Survey pictures are read out through a USB socket in the back of a ball-shaped camera housing. Design the door over it: it is opened after most flights, must keep showers out, and should disappear into the ball's surface.

The ball's radius is 55.5 mm. The housing has a round recess, 44 mm across and 2.25 mm deep, about the centre of its back, with a 37 mm opening inside it. Two bosses that can hold a thread stand on the opening's edge, 18° either side of the centre as seen from the middle of the ball. Their flat tops lie 2.45 mm below the ball's surface. The housing turns close to fixed parts, so nothing may stand out.

Quantity: 200 a year.

The door is a piece of the ball's own wall, so I sinter it in nylon like a housing of that shape and paint it to match.

It is a dome 43.6 mm across, which leaves 0.2 mm all round in the recess. At 2.2 mm thick it fills the 2.25 mm depth and ends flush. Outside the 37 mm opening is a ring about 3 mm wide, and a plain dome would lie 0.05 mm above it. That would not keep showers out: water creeps into so narrow a gap, and sintered parts vary by more than 0.05 mm. So the underside of the rim has a step 1.5 mm wide and 1 mm deep all round, with a ring of soft closed-cell foam 1.5 mm wide and 1.5 mm thick glued into it; the screws squeeze the foam to 1.05 mm, by about a third.

Two M2.5 countersunk screws hold it, one over each boss. Their 5.6 mm seats sink the heads, so nothing stands out as the ball turns. The screws pass inside the foam ring, so a smear of grease under each head, renewed when it has worn off, keeps water out of their holes. The inside of the dome is curved but the bosses are flat, so a 6 mm flat pad under each screw reaches down to the 2.45 mm level. The screws then pull on solid material and cannot bend the door.

CAD program (CadQuery, mm):

```python
"""Data door. Behind it lies the camera's USB socket.

The origin is the middle of the ball; the housing's back faces -X.
"""

import math
import cadquery as cq

BALL_R = 55.5
DATA_DOOR_D, DATA_DOOR_T = 44, 2.2  # in the housing's back, over the camera's USB socket
STEP_W, STEP_DEPTH = 1.5, 1  # under the rim, for a glued ring of foam 1.5 x 1.5
DATA_DOOR_SCREWS = [
    cq.Plane(cq.Location((0, 0, 0), (0, 1, 0), angle - 90) * cq.Location((0, 0, BALL_R - 0.05)))
    for angle in (-18, 18)
]


def countersink(body, places, diameter, head):
    """A clearance hole and a 90 degree seat down the z of each place."""
    for place in places:
        above = cq.Workplane(place).workplane(offset=0.5)
        body = body.copyWorkplane(above).cskHole(diameter, head + 1, 90, depth=4.5)
    return body


def stepped_dome(outer, inner, diameter):
    """The part of a ball's wall, between two radii, that lies within a diameter about the centre of the housing's back.

    The step for the foam runs round under its rim.
    """
    def at(radius, angle):
        return (-radius * math.cos(angle), radius * math.sin(angle))

    rim, step = (math.asin(d / 2 / BALL_R) for d in (diameter, diameter - 2 * STEP_W))
    ceiling = inner + STEP_DEPTH
    return (
        cq.Workplane("XZ")
        .moveTo(-outer, 0)
        .threePointArc(at(outer, rim / 2), at(outer, rim))
        .lineTo(*at(ceiling, rim))
        .threePointArc(at(ceiling, (rim + step) / 2), at(ceiling, step))
        .lineTo(*at(inner, step))
        .threePointArc(at(inner, step / 2), (-inner, 0))
        .close()
        .revolve(360, (0, 0, 0), (1, 0, 0))
    )


part = stepped_dome(BALL_R, BALL_R - DATA_DOOR_T, DATA_DOOR_D - 0.4)
for place in DATA_DOOR_SCREWS:
    boss = cq.Workplane(place).workplane(offset=-1).circle(6 / 2).extrude(-(DATA_DOOR_T - 0.8))
    part = part.union(boss)

result = countersink(part, DATA_DOOR_SCREWS, 2.8, 5.6)
```
